- Links a frame's waist tube to a diver's leg, and lets the leg splay and turn.
- Datum: the upright swivel axis, where the level splay axis crosses it.
- Behind: a flanged bush in the tube's end, 18 mm bore, 32 mm long, its flange face 20.1 mm from the datum. The tube is 25 mm outside and 19 mm inside. Under it, centred 59.5 mm behind the datum, is a slot 10.5 mm wide, cut through the wall. Something in it must retain the block and stop its splay.
- Below: a fork whose top lies 14 mm under the datum. A 10 mm shoulder screw stands in it, with a head 16 mm across and 7 mm high, starting 20 mm above the fork.
- Two flanged bushes run on that screw: 12 mm outside, 7 mm long, with an 18 mm flange 1 mm thick.
- Two 6 mm pins rise 5 mm from the fork, 12.7 mm from the axis, in front and behind. They must stop the turn at 30° each way.
- Load: 65 N up, 48 mm ahead of the datum.
- Open to sea water. 40 a year.

Two crossing axes in one small piece suggest milling from solid 6061-T6: a block 35 mm wide and 26 mm high with a round front, and a spigot growing from its rear.

The spigot is 17.97 mm across and 48 mm long, so it passes through the bush and over the slot. There an M6 thread takes a cap screw, seated 6 mm below the axis, whose head runs in the slot. Thrust bends the spigot's root by 65 x 68 = 4.4 N·m, about 8 MPa.

The swivel's bore is 12 mm for the two bushes. An 18.5 mm recess, 8.1 mm deep, lets the screw's head finish level with the top.

The pins run in two curved grooves underneath, 6.6 mm wide and 4.5 mm deep. Their place is tight: 0.4 mm from the bush's flange on the inside, and 1.5 mm of wall on the outside. The grooves' ends are the stops, so no extra parts are needed.

The part in CadQuery (millimetres):

```python
"""Hip block."""

import math
import cadquery as cq

BUSH = {8: (10, 15), 10: (12, 18), 18: (20, 26)}  # flanged polymer bush: outside, flange
FLANGE_T = 1
LEAD_IN = 0.4
FLOAT = 0.1  # end float beside each flange
BLOCK_W, BLOCK_H, BLOCK_REAR = 35, 26, 20
SPIGOT_D = 18
SPIGOT_L = 48
SPIGOT_PLAY = 0.03
SPLAY_M = 6
SPLAY_SCREW_AT = 39.5
SPLAY_SEAT = 6
SPLAY_SLOT_W = 10.5
SWIVEL_D, SWIVEL_L, SWIVEL_PILOT, SWIVEL_SINK_D = 10, 30, 10, 18.5
SWIVEL_RANGE = 30
STOP_PIN_D = 6
STOP_PIN_R = 12.7
STOP_GROOVE_W, STOP_GROOVE_DEPTH, STOP_ANGLES = 6.6, 4.5, (90, 270)
SWIVEL_SINK = BLOCK_H + FLANGE_T - (SWIVEL_L - SWIVEL_PILOT) + FLANGE_T + FLOAT


def polar(r, angle):
    return r * math.cos(math.radians(angle)), r * math.sin(math.radians(angle))


def block_outline():
    r = BLOCK_W / 2
    return (
        cq.Workplane("XY")
        .moveTo(-r, BLOCK_REAR)
        .lineTo(-r, 0)
        .threePointArc((0, -r), (r, 0))
        .lineTo(r, BLOCK_REAR)
        .close()
    )


def stop_groove(middle):
    span = SWIVEL_RANGE - math.degrees((STOP_GROOVE_W - STOP_PIN_D) / 2 / STOP_PIN_R)
    inner, outer = STOP_PIN_R - STOP_GROOVE_W / 2, STOP_PIN_R + STOP_GROOVE_W / 2
    start, end = middle - span, middle + span
    return (
        cq.Workplane("XY", origin=(0, 0, -BLOCK_H / 2))
        .moveTo(*polar(outer, start))
        .threePointArc(polar(outer, middle), polar(outer, end))
        .tangentArcPoint(polar(inner, end), relative=False)
        .threePointArc(polar(inner, middle), polar(inner, start))
        .tangentArcPoint(polar(outer, start), relative=False)
        .close()
        .extrude(STOP_GROOVE_DEPTH)
    )


spigot = (
    cq.Workplane("XZ", origin=(0, BLOCK_REAR, 0))
    .circle((SPIGOT_D - SPIGOT_PLAY) / 2)
    .extrude(-SPIGOT_L)
    .faces(">Y")
    .edges()
    .chamfer(2 * LEAD_IN)
)

block = (
    block_outline()
    .extrude(BLOCK_H / 2, both=True)
    .union(spigot)
    .faces(">Z")
    .workplane(origin=(0, 0, 0))
    .cboreHole(BUSH[SWIVEL_D][0], SWIVEL_SINK_D, SWIVEL_SINK)
    .edges(cq.selectors.RadiusNthSelector(0))  # both ends of the bush seat
    .chamfer(LEAD_IN)
)

for middle in STOP_ANGLES:
    block = block.cut(stop_groove(middle))

splay_screw_place = cq.Workplane("XY", origin=(0, BLOCK_REAR + SPLAY_SCREW_AT, -SPLAY_SEAT))
block = block.cut(splay_screw_place.circle(SPLAY_SLOT_W / 2).extrude(-SPIGOT_D / 2))
block = block.cut(splay_screw_place.circle(SPLAY_M / 2).extrude(SPIGOT_D))

result = block
```
